- Joins a small gearmotor to the lead screw that lifts a cutting torch, and keeps the screw from dropping out of its bearing.
- Datum: the top face of the screw's upper ball bearing, whose inner ring is 12.5 mm across.
- Screw end: 8 mm, reaches up to 12 mm, with a flat 0.5 mm deep from 2 mm upward.
- Motor shaft: 6 mm, from above down to 13.5 mm, with a 0.5 mm flat. The motor's boss begins at 27 mm.
- Surrounding tube: 19.5 mm bore, with a 6 mm access hole at height 20 mm. The tube goes on after the coupling.
- The motor is centred on the bearing by the tube, so the shafts are in line.
- Load: 0.3 N m, and 280 N pulling the screw down, when the drive stalls.
- 300 a year; must come apart with a hexagon key.

Since the tube already lines the shafts up, a plain rigid sleeve will do, and a flexible coupling could not hold the screw up. It is turned from free-cutting steel, with both bores finished in one chucking so that they share an axis: 8 mm for the lower 13 mm, 6 mm above.

The sleeve is 18 mm across, 0.75 mm clear of the tube all round, and 26 mm long, which ends 1 mm below the motor's boss. Its lowest millimetre is reduced to 12 mm, so it rests only on the bearing's inner ring and does not rub on the seal.

Two M4 set screws press on the flats, at heights of 7 and 20 mm. The lower one is tightened before the tube goes on, the upper one through the access hole. Tightened with 1.5 N m, a screw presses with about 1.9 kN; at a friction of 0.15 on both sides of the shaft that holds 560 N, twice the 280 N.

CAD program (OpenSCAD, mm):

```openscad
// Coupling.

$fn = 96;
eps = 0.01;

LEAD_IN = 0.5;
TOP_BEARING_D = 8;
COUPLING_D = 18;
COUPLING_L = 26;
COUPLING_SCREW_Z = [7, 20];
COUPLING_SCREW_D = 4;
COUPLING_SCREW_DEPTH = 8;
MOTOR_SHAFT_D = 6;

// Profiles of [radius, height]
COUPLING_OUTSIDE = [
    [6, 0],
    [6, 1],
    [COUPLING_D / 2, 1],
    [COUPLING_D / 2, COUPLING_L]
];
COUPLING_INSIDE = [
    [MOTOR_SHAFT_D / 2, COUPLING_L],
    [MOTOR_SHAFT_D / 2, COUPLING_L / 2],
    [TOP_BEARING_D / 2, COUPLING_L / 2],
    [TOP_BEARING_D / 2, LEAD_IN],
    [TOP_BEARING_D / 2 + LEAD_IN, 0]
];

// A screw hole from the back into the bore
module screw_hole() {
    translate([0, COUPLING_D / 2 - COUPLING_SCREW_DEPTH, 0])
        rotate([-90, 0, 0])
            cylinder(d = COUPLING_SCREW_D, h = COUPLING_SCREW_DEPTH + eps);
}

module coupling() {
    difference() {
        rotate_extrude()
            polygon(concat(COUPLING_OUTSIDE, COUPLING_INSIDE));
        for (z = COUPLING_SCREW_Z)
            translate([0, 0, z])
                screw_hole();
    }
}

coupling();
```
